Four fingers on each of 100 prosthetic hands a year end in this piece, so 400 are needed. It carries a soft pad and takes the end of the finger's tendon. The datum is its hinge pin, X toward the tip, Z toward the back.

- The bone before it ends in a tongue 9 mm wide, rounded to 4.95 mm radius. Two lugs on it reach 6.6 mm from the pin and must stop the tip at 45 degrees.
- Open, it rests on a shoulder of that bone, 5.3 to 7.6 mm above the pin.
- A return spring in the tongue opens it: a leg of 0.4 mm wire presses up on this piece, 5.3 mm above the pin and 3.4 mm ahead of it.
- The pin is 2.53 mm thick and 13.5 mm long, with a sunk head of 4.4 mm. It must not turn in this piece.
- The tendon, 0.5 mm thick, comes in at Z -3 with up to 33 N. It must be possible to tie it anew.
- The silicone pad is an oval of 14 x 8.4 mm, with two 3 mm buttons 5 mm apart.
- Neighbouring fingers are 15 mm away. The tip ends within 28 mm of the pin.
- A child leans on the pad with 50 N.

A fork straddles the tongue with a gap of 9.4 mm. At 13.8 mm across it leaves 1.2 mm to the next finger. The pin's hole is reamed to 2.5 mm, so the pin is held by its press fit.

50 N on the pad, 18 mm out, is 0.9 N m. On the shoulder that is 143 N over 16.6 mm², or 8.6 MPa, which solid-printed ABS bears. Two pockets in the end wall of the gap, between the cheeks, take the lugs, and their roofs are the stop at 45 degrees, so the finger meets things with its pad and doesn't curl past it.

The pad's seat slopes 20 degrees toward the end, 24.8 mm from the pin, so that the pad reaches right to the tip. Undercut holes hold its buttons.

The tendon is tied round a small tapping screw, 8.4 mm from the pin, and clamped under its head. The screw is reached from the palm side. The piece prints on that side, with support from the bed.

The part in CadQuery (millimetres):

```python
"""Fingertip."""

import math
import cadquery as cq

SIDES = (-1, 1)
PLAY = 0.2  # between printed pieces that slide together
CORD_SCREW, CORD_PILOT = (1.7, 5), 1.3  # tapping screws on which the cords end
HINGE_R = 5  # from the pin to the palm side
HINGE_ROOM = 5.4
HINGE_ROOF = 5.3
FORK_GAP = 9.4
HINGE_END = 4.95
TIP_LUG = 6.6
TIP_LUG_GAP = 5
PIN_L = 13.5
PIN_HEAD = 4.4
PIN_LAND = 0.2
PRESS_HOLE = 2.5
TENDON_Z = -3.05
TENDON_WAY = 1.6
FINGER_FULL, FINGER_WIDEST = (2.5, 4.4), 0.45  # a section is widest at this share of its height
TIP_ROWS = [(-6, 6.7, 7.7, -5.3), (0, 6.9, 8.1, -5.3), (6, 6.8, 8.2, -5.3), (12, 6.2, 7.6, -4.9), (17, 5.3, 6.7, -3.5), (21, 4, 5.5, -1.7), (23.6, 2.5, 4.2, -0.1), (24.8, 0.9, 2.8, 1.2)]
ANCHOR_X, ANCHOR_Z, ANCHOR_ROOM = 8.4, -2.2, 3.8  # the tendon is tied round this screw, and clamped under its head
GRIP_PAD_AT = cq.Location((18.2, 0, -1.2), (0, 1, 0), 160)  # its floor, on the slope of the tip; it reaches the tip's end
GRIP_PAD_ROWS = [(0, 7, 4.2), (1.3, 7, 4.2), (2.2, 6, 3.4), (2.7, 3.8, 2)]  # (height, half length, half width)
GRIP_STUD, GRIP_STUDS = [(1.1, 0), (1.1, -1.2), (1.5, -1.4), (1.2, -2.4)], (-2.2, 2.8)  # two buttons on its back hold it in


def polar(radius, angle):
    return radius * math.cos(math.radians(angle)), radius * math.sin(math.radians(angle))


def superellipse(angle, full):
    """The point of the unit superellipse in that direction."""
    c, s = polar(1, angle)
    return polar((abs(c) ** full + abs(s) ** full) ** (-1 / full), angle)


def span(x, y, z):
    """A box between two values along each axis."""
    size = [abs(b - a) for a, b in (x, y, z)]
    middle = tuple((a + b) / 2 for a, b in (x, y, z))
    return cq.Workplane("XY").box(*size).translate(middle)


def bore(a, b, d):
    """A round rod from a to b, to cut a hole with."""
    way = cq.Vector(*b) - cq.Vector(*a)
    return cq.Workplane(cq.Plane(origin=a, normal=way)).circle(d / 2).extrude(way.Length)


def both(half):
    return -half, half


def digit_section(x, half, back, palm, full=FINGER_FULL):
    """A closed section across the finger at x, from palm to back; full above and below its widest place."""
    mid = palm + (back - palm) * FINGER_WIDEST
    unit = [superellipse(a, full[not 0 <= a <= 180]) for a in range(-90, 270, 15)]
    points = [(half * u, mid + v * (back - mid if v > 0 else mid - palm)) for u, v in unit]
    return (
        cq.Workplane("YZ", origin=(x, 0, 0))
        .spline(points, periodic=True, parameters=list(range(len(points) + 1)), makeWire=True)
        .val()
    )


def digit_body(rows):
    """A segment before its joints are cut; it has a flat along its palm side."""
    body = cq.Workplane(obj=cq.Solid.makeLoft([digit_section(*row) for row in rows]))
    return body.cut(span(both(40), both(20), (-HINGE_R - 10, -HINGE_R)))


def fork_waste(side):
    """What is cut from the end of a segment that lies toward +X, to leave its fork; the pin's head is on that side."""
    sink = PIN_L / 2 - PIN_LAND - PIN_HEAD / 2  # where the head's cone would end on the axis
    wide = PIN_HEAD / 2 + PLAY
    profile = [(0, -12), (PRESS_HOLE / 2, -12), (PRESS_HOLE / 2, sink + PRESS_HOLE / 2), (wide, sink + wide), (wide, 12), (0, 12)]
    pin = (
        cq.Workplane("XY")
        .polyline([(r, side * y) for r, y in profile])
        .close()
        .revolve(360, (0, 0, 0), (0, 1, 0))
    )
    return (
        span((-12, 0), both(12), (-9, 22))
        .cut(bore((0, -12, 0), (0, 12, 0), 2 * HINGE_END))
        .union(span((-12, HINGE_ROOM), both(FORK_GAP / 2), (-9, HINGE_ROOF)))
        .union(pin)
    )


def pad_body(grow):
    """The grip pad's foot and buttons, larger all round by grow."""
    (_, long, wide), (high, *_) = GRIP_PAD_ROWS[:2]
    body = cq.Workplane("XY").ellipse(long + grow, wide + grow).extrude(high + 40 * grow)
    for x in GRIP_STUDS:
        stud = (
            cq.Workplane("XZ", origin=(x, 0, 0))
            .polyline([(0, 0), *((r + grow, z) for r, z in GRIP_STUD), (0, GRIP_STUD[-1][1])])
            .close()
            .revolve(360, (0, 0, 0), (0, 1, 0))
        )
        body = body.union(stud)
    return body


wider = 1
side = -1

long, wide = GRIP_PAD_ROWS[0][1:]
segment = digit_body([(x, half * wider, back, palm) for x, half, back, palm in TIP_ROWS])
segment = segment.cut(fork_waste(side))
segment = segment.cut(cq.Workplane(obj=pad_body(0.05).val().moved(GRIP_PAD_AT)))

# toward the end, the pad is the tip's whole palm side
clearance = span((-1.5 * long, long / 2), both(2 * wide), (0, HINGE_R))
segment = segment.cut(cq.Workplane(obj=clearance.val().moved(GRIP_PAD_AT)))

lug_room = TIP_LUG + 1.5 * PLAY
for s in SIDES:  # room for the lugs, whose roof is the stop
    segment = segment.cut(
        cq.Workplane("XZ", origin=(0, s * FORK_GAP / 2, 0))
        .moveTo(0, 0)
        .lineTo(lug_room, 0)
        .threePointArc(polar(lug_room, -45), (0, -lug_room))
        .close()
        .extrude(s * ((FORK_GAP - TIP_LUG_GAP) / 2 + PLAY))
    )

segment = (
    segment
    .cut(bore((ANCHOR_X, 0, ANCHOR_Z), (ANCHOR_X, 0, -9), ANCHOR_ROOM))
    .cut(bore((ANCHOR_X, 0, ANCHOR_Z), (ANCHOR_X, 0, ANCHOR_Z + CORD_SCREW[1] + 1), CORD_PILOT))
    .cut(bore((0, 0, TENDON_Z), (ANCHOR_X, 0, TENDON_Z), TENDON_WAY))
)

result = segment
```
